A floor robot's left wheel is driven by gears inside a swinging arm; this part closes the arm's outer side. Places are (y, z): y rearward, z above ground. w runs outward from the arm's middle.
- Case rim at w 6.9, wall 1.6: radius 16.5 round the axle (48, 32), 14.5 from (62.25, 41.98) to (91, 41.98), 5.5 round the pivot (98, 24).
- Axle bearing 9 × 4, w 7.2 to 11.2, loaded with 16 N. Wheel from w 16.
- Output gear: radius 14.2, up to w 6.0.
- 2 mm gear pins: (77.25, 41.98) ending at w 6.6, gear face 0.9; (62.25, 41.98) ending at w 8.6, gear face 6.3.
- 4 mm pivot pin; chassis at w 17.
- 2.2 mm screws: (41, 49.5), (100, 41.98).
- Spring, 10 N forward, at (105.5, 48), w 13.1.
- Hair and dust; 100,000 a year.

Bearing, gear pins and pivot all take their places from this part, so it needs a stiff material that holds its centres: 30 % glass-filled nylon, injection moulded. The plate is 1.6 mm thick.

A lip inside the case wall, with 0.08 mm of play, centres the cover and bars the way to hair. It is 1.2 mm deep, but only 0.5 round the axle, where the output gear turns close by; there it clears the gear by 0.4 mm. The 0.5 mm lip follows the wall on both sides until it meets the deep one. A plain ring that stops at y 52 leaves about 11 mm of the lower wall bare, as far as y 61, and hair can work in through the flat joint there.

The bearing's ring slips into a seat of 9.02 mm, so fitting it puts no force through the balls. Both gear pins end in blind holes and cannot wander. Their bosses stand 0.2 mm clear of the gears' faces. The pivot's boss runs out to w 16.8, which guides the arm against the chassis.

The spring hooks round a 3.4 mm peg with a flag at its tip. Its 10 N acts 4.6 mm from the plate, about 11 MPa at the root.

The part in CadQuery (millimetres):

```python
"""Left gear cover; x, y and z here are the brief's y, z and w.

Only the names ARM_X, SPRING_X and SPRING_Z keep the robot's axes: X across it, Z above ground.
"""

from math import acos, atan2, cos, degrees, hypot, radians, sin, tan
import cadquery as cq


def step(start, length, angle):
    return (start[0] + length * cos(radians(angle)), start[1] + length * sin(radians(angle)))


THIN = 1.6  # wall of case and cover
DRAFT = 0.6  # of bores
SMALL_CLEAR = 2.5
ARM_X, ARM_HALF, DRUM_R, NECK_R = 96.7, 8.5, 16.5, 14.5
AXLE = (48, 32)
PIVOT = (98, 24)
FINE = 0.5
COARSE = 0.6
PINION_TEETH = 12
FIRST_LEVELS = (-6.3, -3.3, 0.9)
SECOND_LEVELS = (-2.8, 0.6, 6.3)
FIRST_TEETH, SECOND_TEETH, OUTPUT_TEETH = (43, 12), (48, 12), 46  # 55 : 1
SECOND = step(AXLE, COARSE * (OUTPUT_TEETH + SECOND_TEETH[1]) / 2, 35)
FIRST = step(SECOND, FINE * (SECOND_TEETH[0] + FIRST_TEETH[1]) / 2, 0)
MOTOR = step(FIRST, FINE * (FIRST_TEETH[0] + PINION_TEETH) / 2, 0)
CASE_SCREWS = [(41, 49.5), (MOTOR[0] + 9, MOTOR[1])]
BEARING_D, BEARING_W, BEARING_AT, AXLE_BOSS_D = 9, 4, 7.2, 12.4
PIVOT_D = 4
PIVOT_HALF = 16.8
GEAR_PIN = 2
GEAR_PIN_L = 14
SPRING_X = 109.8
SPRING_Z = 48
SPRING_PEG = 105.5
HOOK_D = 3.4


def discs(d, places, z0, z1, draft=0):
    """Round plates or cores from z0 to z1; they narrow by the draft on their way."""
    return cq.Workplane("XY", origin=(0, 0, z0)).pushPoints(places).circle(d / 2).extrude(z1 - z0, taper=draft)


def link(a, ra, b, rb, z0, z1):
    """Two circles and their common tangents, drawn from z0 to z1."""
    way, open_ = degrees(atan2(b[1] - a[1], b[0] - a[0])), degrees(acos((ra - rb) / hypot(b[0] - a[0], b[1] - a[1])))
    return (
        cq.Workplane("XY", origin=(0, 0, z0))
        .moveTo(*step(a, ra, way + open_))
        .threePointArc(step(a, ra, way + 180), step(a, ra, way - open_))
        .lineTo(*step(b, rb, way - open_))
        .threePointArc(step(b, rb, way), step(b, rb, way + open_))
        .close()
        .extrude(z1 - z0)
    )


def turned(place, *profile):
    """Revolves an (r, z) profile about an upright axis."""
    return cq.Workplane("XZ").polyline(profile).close().revolve(360, (0, 0, 0), (0, 1, 0)).translate((*place, 0))


def post(place, d, root, tip, draft=0.6):
    """A round boss that measures d at its tip."""
    return turned(place, (0, root), (d / 2 + abs(tip - root) * tan(radians(draft)), root), (d / 2, tip), (0, tip))


def pilot(place, d, mouth, bottom, draft=0):
    """A hole with a lead-in, for a screw, pin or peg; a drafted one measures d halfway down."""
    lead, taper = 0.3 if bottom > mouth else -0.3, abs(bottom - mouth) / 2 * tan(radians(draft))
    return turned(place, (0, mouth), (d / 2 + taper + 0.3, mouth), (d / 2 + taper, mouth + lead), (d / 2 - taper, bottom), (0, bottom))


def waisted(place, d, z0, waist, z1):
    """A long bore that two drafted pins form; it measures d where they meet."""
    r0, r1 = (d / 2 + abs(z - waist) * tan(radians(DRAFT)) for z in (z0, z1))
    return turned(place, (0, z0), (r0 + 0.3, z0), (r0, z0 + 0.3), (d / 2, waist), (r1, z1 - 0.3), (r1 + 0.3, z1), (0, z1))


CASE_IN, END_PLAY, PIVOT_WAIST = ARM_HALF - THIN, 0.2, 12
FIRST_PIN, SECOND_PIN = -7.4, -5.4  # the gear pins are shut in between case and cover


def arm_plan(t, z0, z1):
    """The gear case seen from the side: the drum, the arched neck and the lobe round the pivot."""
    plan = link(AXLE, DRUM_R - t, SECOND, NECK_R - t, z0, z1).union(link(SECOND, NECK_R - t, MOTOR, NECK_R - t, z0, z1))
    if t:
        return plan
    return plan.union(link(MOTOR, 9, PIVOT, 5.5, z0, z1)).union(link(AXLE, 5, CASE_SCREWS[0], 2.6, z0, z1))


def lip(depth):
    z1 = CASE_IN - depth
    return arm_plan(THIN + 0.08, CASE_IN, z1).cut(arm_plan(THIN + 1.1, CASE_IN, z1))


def bearing_boss(body):
    """Adds a boss with the seat of one axle bearing, and the boss of the pivot."""
    seat, tip = BEARING_AT + BEARING_W, BEARING_AT + BEARING_W + 1.2
    r = BEARING_D / 2 + 0.01  # the outer ring slips into a straight land, so that no force passes the balls
    return (
        body.union(post(AXLE, AXLE_BOSS_D - 0.1, CASE_IN, tip))
        .cut(turned(AXLE, (0, CASE_IN), (r + 0.3, CASE_IN), (r, seat - 2.7), (r, seat), (0, seat)))
        .cut(discs(6.8, [AXLE], seat, tip, 2))
        .union(post(PIVOT, 7.4, CASE_IN, PIVOT_HALF))
    )


def make_left_gear_cover():
    peg = (SPRING_PEG, SPRING_Z)
    cover = arm_plan(0, CASE_IN, ARM_HALF).union(link(MOTOR, 4, peg, HOOK_D / 2 + 0.1, CASE_IN, ARM_HALF))
    # The lip centres the cover in the case and keeps hair out; over the output gear it is shallow, and follows the wall into the deep one
    deep = (
        lip(1.2)
        .cut(discs(2 * DRUM_R - 2, [AXLE], CASE_IN, CASE_IN - 1.2))
        .cut(discs(7, CASE_SCREWS[1:], CASE_IN, CASE_IN - 1.2))
    )
    shallow = lip(0.5).intersect(discs(2 * DRUM_R, [AXLE], CASE_IN, CASE_IN - 0.5))
    cover = bearing_boss(cover.union(deep).union(shallow))
    cover = (
        cover.union(post(FIRST, 4.8, CASE_IN, FIRST_LEVELS[2] + END_PLAY))
        .union(post(SECOND, 5, CASE_IN, SECOND_LEVELS[2] + END_PLAY))
        .cut(pilot(FIRST, GEAR_PIN + 0.08, FIRST_LEVELS[2] + END_PLAY, FIRST_PIN + GEAR_PIN_L + 0.1, DRAFT))
        .union(post(SECOND, 4.6, ARM_HALF, ARM_HALF + 1.6))
        .cut(pilot(SECOND, GEAR_PIN + 0.03, SECOND_LEVELS[2] + END_PLAY, SECOND_PIN + GEAR_PIN_L + 0.1))
        .cut(waisted(PIVOT, PIVOT_D + 0.1, CASE_IN, PIVOT_WAIST, PIVOT_HALF))
        .cut(discs(SMALL_CLEAR, CASE_SCREWS, CASE_IN, ARM_HALF))
    )
    # The spring's hook lies round this peg, behind a flag
    tip = SPRING_X - ARM_X + 2.6
    x0, x1 = SPRING_PEG + HOOK_D / 2 - 0.4, SPRING_PEG + 4
    flag = cq.Workplane("XY", origin=(x0, SPRING_Z - 0.9, tip - 1.2)).box(x1 - x0, 1.8, 1.2, centered=False)
    return cover.union(post(peg, HOOK_D, ARM_HALF, tip, 0.5)).union(flag)


result = make_left_gear_cover()
```
